On a 1.5 m folding propeller, two blade roots lie between a hub piece and this part, which closes them in from above. From the shaft's axis, a ground 16 mm screw passes through each root 50 mm out, with a 28 mm hard washer and nut on top. Four M6 screws at 18 mm by 18 mm fasten the stack to the motor, and the hub piece offers a seat 52 mm long and 50 mm wide round them. Each root carries a 40 mm friction washer, pressed upward with 650 N. At 2,800 rpm a blade pulls outward with about 8 kN, of which some 5 kN reaches this part. It flies in rain, and 360 are needed a year.

The two blades pull in opposite directions, so the cap is a tie between their screws. I mill it from 4 mm 7075 plate.

The outline is a slot shape 150 mm long and 50 mm wide, with round ends centred on the blade screws. It covers the friction washers with 5 mm to spare and matches the hub piece's seat. The 16.03 mm holes fit the ground screws closely, so the cap takes its share of the pull at once.

The screw's shank bears on about 3.5 mm of the thickness, and 5 kN there gives 90 MPa. Beside a blade hole 34 mm of width remains, which sees 37 MPa.

The 650 N pushes the cap up against the washers and nuts on top. The screws take that force back to the hub piece, so the cap hardly bends and needs no ribs.

The model, in CadQuery:

```python
"""Blade cap."""

import cadquery as cq

CLEAR = {3: 3.4, 4: 4.5, 5: 5.5, 6: 6.6, 8: 9, 16: 16.5}
PIN_HOLE = 16.03
YOKE_SCREW = 18
PIVOT_X = 50
YOKE_W = 50
CAP_T = 4
BOTH = (1, -1)


def four(x, y):
    return [(a * x, b * y) for a in BOTH for b in BOTH]


PIVOTS = [(s * PIVOT_X, 0) for s in BOTH]

cap = (
    cq.Workplane("XY")
    .slot2D(2 * PIVOT_X + YOKE_W, YOKE_W)
    .pushPoints(four(YOKE_SCREW, YOKE_SCREW))
    .circle(CLEAR[6] / 2)
    .pushPoints(PIVOTS)
    .circle(PIN_HOLE / 2)
    .extrude(CAP_T)
)

result = cap
```
